Six identical reduction gears slow the drive of a small motorised lamp. Each must:

- turn on a fixed 2 mm steel pin and take up two layers of 2.5 mm, since some share a pin;
- step the speed down 7:3, with copies driving one another at 10 mm centres;
- on its large side also run with an 18-tooth gear at 11.5 mm and a 36-tooth gear at 16 mm, both with profile shift +0.3 and teeth that begin about 0.3 mm from the face that the gear's large end turns against, and end at about 8.2 mm on the 18-tooth gear and 2.3 mm on the 36-tooth one;
- on its small side also drive a 26-tooth gear, shift −0.3, at 9.5 mm, with 1.7 mm of tooth overlap;
- work either way up.

All teeth are module 0.5, 20°. The last one in the chain carries about 2 N at its small teeth in normal running, and 18 N for a few seconds if the motor stalls. Dry, indoors. Yearly need: 300,000.

Centres of 10 mm at module 0.5 mean 40 teeth in all, and 7:3 splits them into 28 and 12. Twelve standard teeth would be undercut, so the pinion is shifted by +0.3 and the wheel by −0.3, which keeps the centre distance.

At 300,000 a year one acetal moulding is the natural choice, and acetal runs dry on a steel pin in a 2.12 mm bore. The wheel's face is 2 mm wide and the pinion follows directly on it. The gear is 4.9 mm high, 0.1 less than its two layers. A 4.4 mm hub stands 0.2 mm proud of the wheel, so the wheel doesn't rub. The gate lies in a well outside this hub.

Running load is light. At stall, 18 N on 1.7 mm of pinion gives about 18/(1.7 × 0.5 × 0.32) = 66 MPa, around acetal's yield. That case has to be tested.

The model, in CadQuery:

```python
"""Double gear."""

import math
import cadquery as cq

AXIS = (0, 0)
PIN_PLAY = 0.12
WELL_D = 1.5
WELL_DEPTH = 0.5


def polar(radius, angle, origin=AXIS):
    return (origin[0] + radius * math.cos(math.radians(angle)), origin[1] + radius * math.sin(math.radians(angle)))


MODULE, PRESSURE_ANGLE, THINNING, SHIFT = 0.5, 20, 0.06, 0.3
Z_WHEEL = 28
Z_PINION = 12
PIN_D = 2
HUB_D, FACE, TIER, END_PLAY, THRUST = 4.4, 2, 2.5, 0.1, 0.2
DOUBLE_H = 2 * TIER - END_PLAY
GEAR_GATE = (3.15, 0)


def teeth(count, z, shift=0.0):
    """Involute outline at height z with a tooth on the x axis."""
    pitch, angle = MODULE * count / 2, math.radians(PRESSURE_ANGLE)
    base = pitch * math.cos(angle)
    tip = pitch + MODULE * (shift + 1)
    root = pitch + MODULE * (shift - 1.25)
    thick = MODULE * (math.pi / 2 + 2 * shift * math.tan(angle)) - THINNING
    middle = (base + tip) / 2

    def point(radius, tooth, side):
        roll = math.acos(min(base / radius, 1))
        half = thick / 2 / pitch + math.tan(angle) - angle - math.tan(roll) + roll
        return polar(radius, 360 * tooth / count + side * math.degrees(half))

    outline = cq.Workplane("XY", origin=(0, 0, z)).moveTo(*point(root, 0, -1))
    for k in range(count):
        if k > 0:
            outline = outline.lineTo(*point(root, k, -1))
        outline = (
            outline.lineTo(*point(base, k, -1))
            .threePointArc(point(middle, k, -1), point(tip, k, -1))
            .lineTo(*point(tip, k, 1))
            .threePointArc(point(middle, k, 1), point(base, k, 1))
            .lineTo(*point(root, k, 1))
        )
    return outline.close()


def toothed(count, low, high, shift=0.0):
    return teeth(count, low, shift).extrude(high - low)


gear = (
    toothed(Z_WHEEL, THRUST, THRUST + FACE, -SHIFT)
    .union(toothed(Z_PINION, THRUST + FACE, DOUBLE_H, SHIFT))
    .union(cq.Workplane("XY").circle(HUB_D / 2).extrude(THRUST))
)

# The running bore of a gear on a 2 mm round shaft, with a lead-in at the hub
gear = gear.cut(cq.Workplane("XY").circle((PIN_D + PIN_PLAY) / 2).extrude(DOUBLE_H))
gear = gear.faces("<Z").edges(cq.selectors.RadiusNthSelector(0)).chamfer(0.3)

# A dimple for the gate in the wheel's lower face
gate_well = (
    cq.Workplane("XY", origin=(*GEAR_GATE, THRUST))
    .circle(WELL_D / 2)
    .extrude(WELL_DEPTH, taper=15)
)

result = gear.cut(gate_well)
```
